This swinging arm carries a floor robot's left drive wheel and encloses its gears. Positions are (rearward, up) from the pivot, in mm; depth runs outboard from the wheel-side face.

- Pivot: fixed 6 mm steel journal.
- Axle: 5 mm pin at (46.5, 5). The 64 mm tyre, centred 8.8 inboard, may push up with 200 N.
- Motor at (-2.5, 22.8), its can inboard and its shaft outboard: 24.4 across, 6.2 boss, two M2 threads 17 apart.
- Gears: one 24.7 across on a 2 mm pin at (12.1, 17.5); one 27.8 across at (28.5, 11.6), its 12.5 hub passing through to the wheel.
- Spring: 13 N rearward at (0, 39.5), depth 9.
- Swing: 31° down. The housing offers a 30 mm slot round the motor, closed at full drop, and stop ribs 35.4 above the axle. Its lift switch must be pressed 1.5 mm at full drop; the free plunger's tip is at (21.03, 15.55), 24.9 inboard, and points at the dropped motor's centre.
- The wheel's gear ring is open on this side, with a 53.7 recess. Keep hair out and catch spray.
- A lid closes the case at depth 16, with three 2.2 mm tapping screws at (10, -2.7), (-6.4, 8.3) and (54.1, 8.5).
- 50,000 a year.

Pivot and gear hub turn directly in this part, so it is acetal, injection moulded. The floor is 2 mm thick; the side wall is 2 mm at the floor and thins with its draft to 1.5 mm at the lid.

The axle is pressed into a tall boss over 6.9 mm, and the lid steadies its outer end against the wheel's overhang. Straight above it, a 14 mm wide ear meets the housing's ribs, so a heavy load stays off the pivot, apart from the tilt that the tyre's offset causes.

A sleeve of 28.6 mm encloses the motor. It runs through the 30 mm slot, and its side presses the lift switch and stops the drop. Beyond it a finger gives the motor's lead a place to be tied.

A 55.6 mm disc covers the wheel's gear ring. Its lip, 53.1 mm across, reaches into the recess and makes a labyrinth against hair. The mudguard stands 1.3 mm clear of the tyre.

The spring's loop sits on a 4 mm peg behind a 1.5 mm lip. That lip is the one undercut, and a slide in the mould frees it.

The part in FreeCAD (millimetres):

```python
"""Left arm case. x is rearward and y up, with the pivot at (-42, 27); z is outboard, with the wheel-side face at z = 125."""

import FreeCAD as App
import Part
from FreeCAD import Vector
from math import acos, atan2, cos, degrees, hypot, radians, sin, tan

SIDES = (1, -1)  # left, right
SMALL_PILOT = 1.7
SMALL_BOSS = 5
LEAD_IN = 0.3
AXLE = (4.5, 32)
TYRE_W = 16.5
TYRE_X = 116.25
PIVOT = (-42, 27)
ARM_RISE = 160
ARM_IN = 125
ARM_OUT = 143
HOUSING_IN = 104
WHEEL_STAGES = [(0.5, 14, 48), (0.6, 13, 45), (0.8, 12, 60)]  # module, pinion, wheel; the last wheel is internal
ARM_SCREWS = [(-32, 24.3), (-48.4, 35.3), (12.1, 35.5)]
HOOK = (-42, 66.5)
HOOK_D = 4
SPRING_X = 134
HOOK_GAP = 3
HOOK_LIP = 1.5
SLEEVE_D = 28.6
TIE_X = 83.5
AXLE_D = 5
JOURNAL_STEP = 1
DUST_DISC_D = 55.6
DUST_LIP = (53.1, 51.3)
RIDE_STOP_Z = 67.4
FENDER_R, FENDER_T, FENDER_ARC = 35, 1.7, (-10, 180)

ORIGIN = Vector(0, 0, 0)
Z = Vector(0, 0, 1)


def polar(centre, r, angle):
    return centre[0] + r * cos(radians(angle)), centre[1] + r * sin(radians(angle))


def span(stage, inner=False):
    module, pinion, wheel = stage
    return module * (wheel - pinion if inner else wheel + pinion) / 2


SECOND_GEAR = polar(AXLE, span(WHEEL_STAGES[2], inner=True), ARM_RISE)
FIRST_GEAR = polar(SECOND_GEAR, span(WHEEL_STAGES[1]), ARM_RISE)
WHEEL_MOTOR = polar(FIRST_GEAR, span(WHEEL_STAGES[0]), ARM_RISE)


# Solids run from z = start to end, true to size at the start and narrowed by the draft toward the end.
# A negative draft widens them.

def taper(start, end, draft):
    return abs(end - start) * tan(radians(draft))


def disc(at, d, start, end, draft=0):
    foot, way, height = Vector(*at, start), Vector(0, 0, end - start), abs(end - start)
    if draft == 0:
        return Part.makeCylinder(d / 2, height, foot, way)
    return Part.makeCone(d / 2, d / 2 - taper(start, end, draft), height, foot, way)


def ring(at, outer, inner, start, end, draft=0):
    return disc(at, outer, start, end, draft).cut(disc(at, inner, start, end, -draft))


def block(x0, x1, y0, y1, start, end, draft):
    inset = taper(start, end, draft)
    a, b = (inset, 0) if end > start else (0, inset)  # at the top, at the bottom
    wedge = Part.makeWedge(x0 + a, 0, y0 + a, y0 + b, x0 + b,
                           x1 - a, abs(end - start), y1 - a, y1 - b, x1 - b)
    return wedge.rotated(ORIGIN, Vector(1, 0, 0), -90).translated(Vector(0, 0, max(start, end)))


def wrap(circles, start, end, draft=0):
    """A band drawn round (centre, radius) circles, given anticlockwise."""
    inset = taper(start, end, draft)
    pairs = list(zip(circles, [*circles[1:], circles[0]]))
    leave = [degrees(atan2(b[1] - a[1], b[0] - a[0]) - acos((ra - rb) / hypot(b[0] - a[0], b[1] - a[1]))) for (a, ra), (b, rb) in pairs]
    faces = []
    outlines = ([], [])
    for k, ((a, ra), (b, rb)) in enumerate(pairs):
        sweep = (leave[k] - leave[k - 1]) % 360
        corners = []
        for outline, z, less in zip(outlines, (start, end), (0, inset)):
            p, q, r = [Vector(*polar(a, ra - less, leave[k - 1] + sweep * t), z) for t in (0, 0.5, 1)]
            s = Vector(*polar(b, rb - less, leave[k]), z)
            outline.append(Part.Arc(p, q, r).toShape())
            outline.append(Part.LineSegment(r, s).toShape())
            corners.append((p, r, s))
        (p0, r0, s0), (p1, r1, s1) = corners
        faces.append(Part.LineSegment(p0, p1).toShape().revolve(Vector(*a, 0), Z, sweep))
        faces.append(Part.Face(Part.makePolygon([r0, s0, s1, r1, r0])))
    faces += [Part.Face(Part.Wire(outline)) for outline in outlines]
    return Part.makeSolid(Part.makeShell(faces))


def lead_in(at, d, mouth, inward):
    """Chamfer at the mouth of a bore that runs toward +z (inward 1) or -z."""
    return Part.makeCone(d / 2 + LEAD_IN, d / 2 - 0.1, LEAD_IN + 0.1, Vector(*at, mouth), Vector(0, 0, inward))


def arm_outline(inset, start, end, draft=0):
    band = wrap([(PIVOT, 6 - inset), (SECOND_GEAR, 16.6 - inset), (FIRST_GEAR, 15.1 - inset), (WHEEL_MOTOR, 12.6 - inset)], start, end, draft)
    return band.fuse(disc(AXLE, 22 - 2 * inset, start, end, draft))


WHEEL_MOTOR_SCREWS = [polar(WHEEL_MOTOR, 8.5, ARM_RISE + s * 90) for s in SIDES]
JOURNAL_D = AXLE_D + JOURNAL_STEP


def fender_web(start, end):
    """Joins the mudguard to the dust disc."""
    first, last = FENDER_ARC
    web = Part.makeCylinder(FENDER_R, end - start, Vector(*AXLE, start), Z, last - first)
    web = web.rotated(Vector(*AXLE, 0), Z, first)
    return web.cut(disc(AXLE, DUST_LIP[1], start, end))


def fender(start, end, draft):
    """The mudguard swings with the arm, over the tyre's upper half."""
    first, last = FENDER_ARC
    size = FENDER_R + 5
    guard = ring(AXLE, 2 * FENDER_R, 2 * (FENDER_R - FENDER_T), start, end, draft)
    points = [Vector(0, -size, start), Vector(0, 0, start), Vector(0, taper(start, end, draft), end), Vector(0, -size, end)]
    below = Part.Face(Part.makePolygon(points + points[:1])).extrude(Vector(size, 0, 0))
    gaps = [below.rotated(ORIGIN, Z, first),
            below.translated(Vector(-size, 0, 0)).rotated(ORIGIN, Z, last - 180)]
    return guard.cut([gap.translated(Vector(*AXLE, 0)) for gap in gaps])


def hook_lip(start, end, draft):
    """Keeps the spring's loop on the arm's peg"""
    return wrap([(HOOK, 1.6), ((HOOK[0] - HOOK_D / 2 - HOOK_LIP + 1.2, HOOK[1]), 1.2)], start, end, draft)


def arm_case():
    base, rim = ARM_IN + 2, ARM_OUT - 2
    hook_end = SPRING_X + HOOK_GAP / 2 + 2

    # a disc closes the wheel's gear ring, its lip runs in the wheel's recess, and its ear takes the wheel's load straight up into the housing
    ear = Part.makeBox(14, RIDE_STOP_Z - 0.02 - AXLE[1], base - ARM_IN, Vector(AXLE[0] - 7, AXLE[1], ARM_IN))
    ear = ear.makeFillet(1, [e for e in ear.Edges if e.BoundBox.ZLength > 1])

    wall = arm_outline(0, base, rim, 1).cut(arm_outline(2, base, rim, -1))

    # the lead is tied to this finger
    finger = ring(WHEEL_MOTOR, SLEEVE_D - 0.6, 25.4, HOUSING_IN - 6, TIE_X - 2.5, 0.5).common(
        block(WHEEL_MOTOR[0] - 3, WHEEL_MOTOR[0] + 3, WHEEL_MOTOR[1] - 16, WHEEL_MOTOR[1] - 10, HOUSING_IN - 6, TIE_X - 2.5, 0.5))

    pads = [
        arm_outline(0, ARM_IN, base),
        disc(WHEEL_MOTOR, SLEEVE_D, ARM_IN, base),
        wrap([(HOOK, 3), (WHEEL_MOTOR, 9)], ARM_IN, base),
        disc(AXLE, DUST_DISC_D, ARM_IN, base),
        ear,
        ring(AXLE, *DUST_LIP, ARM_IN, ARM_IN - 1.9),
        fender_web(ARM_IN, base),
        fender(ARM_IN, TYRE_X - TYRE_W / 2, 0.6),
        wall,
        ring(WHEEL_MOTOR, SLEEVE_D, 24.8, ARM_IN, HOUSING_IN - 6, 0.6),  # motor sleeve, which also stops the drop
        finger,
        disc(AXLE, 9, base, rim, 0.6),
        disc(PIVOT, 10.4, base, rim, 0.6),
        disc(AXLE, 8, ARM_IN, ARM_IN - 0.4),
        *[disc(at, SMALL_BOSS, base, rim, 0.6) for at in ARM_SCREWS],
        disc(HOOK, HOOK_D, base, hook_end, 0.6),
        hook_lip(SPRING_X + HOOK_GAP / 2, hook_end, 1),
        block(HOOK[0] - 1, HOOK[0] + 1, HOOK[1] - 5.4, HOOK[1], base, SPRING_X - 3.6, 1),
        disc(FIRST_GEAR, 5, base, base + 0.4),
    ]
    case = pads[0].multiFuse(pads[1:]).removeSplitter()

    holes = [
        disc(AXLE, AXLE_D - 0.08, ARM_IN - 1, ARM_IN + 6.5),
        disc(AXLE, AXLE_D + 0.5, rim, ARM_IN + 6.5, 0.6),
        disc(PIVOT, JOURNAL_D + 0.48, rim, ARM_IN, 0.6),
        disc(SECOND_GEAR, 12.7, ARM_IN, base),  # the gear's hub runs in here
        disc(WHEEL_MOTOR, 6.3, ARM_IN, base),
        *[disc(at, 2.3, ARM_IN, base) for at in WHEEL_MOTOR_SCREWS],
        disc(FIRST_GEAR, 2, ARM_IN + 0.8, base + 1),
        *[disc(at, SMALL_PILOT, rim, base, 0.6) for at in ARM_SCREWS],
        lead_in(AXLE, AXLE_D - 0.08, ARM_IN - 0.4, 1),
        lead_in(FIRST_GEAR, 2, base + 0.4, -1),
    ]
    return case.cut(holes).removeSplitter()


result = arm_case()
Part.show(result)
```
